- This piece closes the pouring spout in a jug's lid. It is pulled off and pushed on by hand, many times a day.
- Datum: the spout's axis, with zero at the flat seat round its foot, 30 mm across.
- Spout: polypropylene tube, 17 mm high and 19.0 mm across at its tip, widening at 0.6 degrees a side toward the foot. Below 2 mm it flares, from 19.3 mm across to 21.5 mm at 0.45 mm. A rounded bead, 0.5 mm high and 4 mm wide, is centred at 12.5 mm. Above the bead the tube has no mould seam.
- The spout may come out 0.18 mm small on the diameter.
- The raised handle passes about 48 mm above the seat, with fingers under it.
- It must not drip with the jug upside down, at 3 kPa, with drink at 0 to 95 °C.
- US food-contact rules; sun and dust.
- 100,000 a year.

A stretched rubber cap seals without a thread. Silicone, about 60 Shore A, suits hot drink and food contact, and is compression moulded.

The bore follows the spout and its bead, 0.5 mm smaller on the diameter. That isn't enough to seal: the spout may be 0.18 mm small, the cap 0.4 mm large, and at 95 °C silicone grows up to 0.23 mm more than the spout. So the top 2.5 mm of the bore, on the seamless tip, is 0.9 mm smaller, which leaves about 0.1 mm at worst. A hot, inverted test should confirm it.

I estimate that it pulls off at 11 N when wet. Upside down, 3 kPa on the 19 mm tip pushes with 0.9 N. A shaken hot drink could still pop it.

Outside, it is 23 mm high, slightly waisted under a wider rim that fingers can pull on. It stands 1 mm off the seat, where its rounded mouth stretches over the spout's flared foot, by up to 0.78 mm on the diameter.

The model, in OpenSCAD:

```openscad
// Spout cap. Z runs up the spout's axis from the cap's foot, which is 1 mm above the seat.

$fn = 96;
eps = 0.01;
arc_steps = 24;

spout_r = 9.5;
spout_h = 17;
spout_draft = 0.6;
bead_z = 12.5;
bead_w = 4;
bead_rise = 0.5;
tip_radius = 0.5;
barb_h = 2;  // the spout's foot flares below this height
cap_foot_r = 13.5;
cap_waist_r = 13.2;
cap_rim_r = 14.4;
cap_side_h = 18;
cap_h = 23;
cap_edge = 1.2;
cap_gap = 1;
cap_grip = 0.25;  // a side, on spout and bead: in 60 Shore A it pulls off at 11 N wet and 29 N dry
seal_grip = 0.45;  // a side, on the spout's seamless tip, where the cap seals hot or cold

// each point is [r, z, corner radius]
nozzle_line = [
    for (p = [
        [0, spout_h, tip_radius],
        [0, bead_z + bead_w / 2, bead_w / 2],
        [bead_rise, bead_z, bead_w / 2],
        [0, bead_z - bead_w / 2, bead_w / 2],
        [0, barb_h, 0]
    ]) [spout_r + p[0] + (spout_h - p[1]) * tan(spout_draft), p[1], p[2]]
];

cap_depth = spout_h - cap_gap;
grip = [
    for (p = nozzle_line)
        [p[0] - (p[1] > bead_z ? seal_grip : cap_grip), p[1] - cap_gap, p[2]]
];
bore_foot_r = grip[4][0];
bore = [
    [0, cap_depth, 0],
    for (i = [0:3]) grip[i],
    [bore_foot_r, 0, 0]
];

// the domed top is a sphere centred on the axis
dome_h = cap_h - cap_side_h;
dome_r = (pow(cap_rim_r, 2) + pow(dome_h, 2)) / (2 * dome_h);

function xy(p) = [p[0], p[1]];
function unit(v) = v / norm(v);

// points of the shorter arc about centre m, from a to b
function arc(m, a, b) =
    let (
        u = a - m,
        v = b - m,
        start = atan2(u[1], u[0]),
        sweep = atan2(cross(u, v), u * v)
    )
    [for (i = [0:arc_steps])
        let (t = start + sweep * i / arc_steps)
        m + norm(u) * [cos(t), sin(t)]];

// centre of the circle through three points
function arc_centre(a, b, c) =
    let (p = b - a, q = c - a)
    a + [q[1] * (p * p) - p[1] * (q * q), p[0] * (q * q) - q[0] * (p * p)]
        / (2 * cross(p, q));

// arc of radius r in the corner b between a and c
function fillet(a, b, c, r) =
    let (
        u = unit(a - b),
        v = unit(c - b),
        half = acos(u * v) / 2,
        m = b + unit(u + v) * r / sin(half),
        reach = r / tan(half)
    )
    arc(m, b + u * reach, b + v * reach);

module outer_profile() {
    foot = [cap_foot_r, 0];
    waist = [cap_waist_r, cap_side_h / 2];
    rim = [cap_rim_r, cap_side_h];
    polygon(concat(
        [[0, 0]],
        arc(arc_centre(foot, waist, rim), foot, rim),
        arc([0, cap_h - dome_r], rim, [0, cap_h])
    ));
}

module bore_profile() {
    polygon([
        [-eps, -eps],
        [-eps, cap_depth],
        for (i = [1:4])
            each fillet(xy(bore[i - 1]), xy(bore[i]), xy(bore[i + 1]), bore[i][2]),
        [bore_foot_r, 0],
        [bore_foot_r, -eps]
    ]);
}

// whole section, so that cap_edge rounds the foot and rim but not the axis
module section() {
    offset(r = cap_edge) offset(delta = -cap_edge)
        for (side = [0, 1])
            mirror([side, 0])
                difference() {
                    outer_profile();
                    bore_profile();
                }
}

rotate_extrude()
    intersection() {
        section();
        translate([0, -eps]) square([cap_rim_r, cap_h + 2 * eps]);
    }
```
